Ten slanted rollers must together give an idle robot wheel a round outline 69 mm across, and this is the soft tread of one of them. It sits on a hard acetal core, 4.6 mm across, between two end caps 7 mm across and 22 mm apart; the core's axis passes 29.5 mm from the wheel's axis at 45° to it, and the wheel's plates leave 5.3 mm of room beside the core's axis. The tread carries 1.5 N on smooth indoor floors and must not turn on its core, and a million are needed a year.

The wheel's outline decides the curve. In the middle the radius is 34.5 − 29.5 = 5 mm. At the end, 11 mm along a 45° axis, the core's axis lies √(29.5² + 7.8²) = 30.5 mm from the wheel's axis, which leaves about 4 mm. I draw an arc from 4.05 mm at the ends to 5 mm in the middle. A plain cylinder would make the wheel thump at every roller end.

TPE gives grip and quiet running. It is moulded straight onto the core and shrinks tight on it, which is enough against the pin's slight drag, and nobody has to push a million sleeves into place. The core's caps shut the mould at both ends and then hold the tread sideways.

The soft wall is 2.7 mm thick in the middle and 1.75 mm at the ends. Beside the plates 0.3 mm of room remains.

The part in OpenSCAD (millimetres):

```openscad
// Roller barrel. Curved so that the wheel's outline is round.

$fn = 96;

CASTOR_R = 34.5;
ROLLER_ORBIT = 29.5;
ROLLER_L = 22;
ROLLER_END_R = 4.05;
CORE_D = 4.6;

end = ROLLER_L / 2;
mid_r = CASTOR_R - ROLLER_ORBIT;
bulge = mid_r - ROLLER_END_R;
arc_r = (end * end + bulge * bulge) / (2 * bulge); // through both ends and the middle
steps = 24; // per half of the arc

function barrel_r(z) = mid_r - arc_r + sqrt(arc_r * arc_r - z * z);

module barrel() {
    rotate_extrude()
        polygon(concat(
            [for (i = [-steps : steps]) let (z = end * i / steps) [barrel_r(z), z]],
            [[CORE_D / 2, end], [CORE_D / 2, -end]]
        ));
}

barrel();
```
